This part is the front quarter of the load deck of a 30 t rail cart; 60 are needed a year. Measured from the cart's centre line and from the straight seam where it joins the next quarter, the side skirts beneath it have their outer faces at 1,240 mm to either side, and the end plate has its outer face 1,240 mm from the seam. Fittings stand up to 9 mm out from the side skirts and must stay behind the deck's edge, which may reach 1,270 mm in each direction. Ribs and beams support it from below, with at most 243 mm clear between them. The load is 23.5 kPa when evenly spread, but a rough base may touch only a tenth of the area. Indoors, with scale and dust.

The seam and the skirts nearly settle the outline; thickness and overhang are left. I take S235 plate, laser cut, since it is welded to everything under it.

Contact on a tenth of the area raises the pressure to 0.235 MPa. Across a 243 mm gap that bends a 1 mm strip with 0.235 × 243² / 8 = 1,730 N mm. At 12 mm thickness the strip has 24 mm³, so the stress is about 72 MPa, well inside S235.

The sheet measures 2,500 x 1,250 mm. It overhangs the skirts by 10 mm, which puts the edge 1 mm outside the side fittings, so a scrape along the cart meets 12 mm plate first. The two free corners are rounded to 3 mm to take off their points. The seam edge stays straight and square to the sides for the butt weld.

The part in build123d (millimetres):

```python
"""Front deck sheet. The origin is the middle of its underside; the seam lies at y = -625, the free edge at y = 625."""

from build123d import *

DECK_L = 5000
DECK_W = 2500
DECK_T = 12
SHEET_L, DECK_CORNER = DECK_L / 4, 3
POCKET_W, POCKET_L, POCKET_Y, POCKET_R = 240, 150, 2395, 10  # a recess for a drawbar's pin, in the rear quarter only; this sheet has none
pocket = False

with BuildPart() as sheet:
    with BuildSketch() as outline:
        Rectangle(DECK_W, SHEET_L)
        fillet(outline.vertices().group_by(Axis.Y)[-1], DECK_CORNER)
        if pocket:
            with Locations((0, POCKET_Y - 1.5 * SHEET_L)):
                RectangleRounded(POCKET_W, POCKET_L, POCKET_R, mode=Mode.SUBTRACT)
    extrude(amount=DECK_T)

result = sheet.part
```
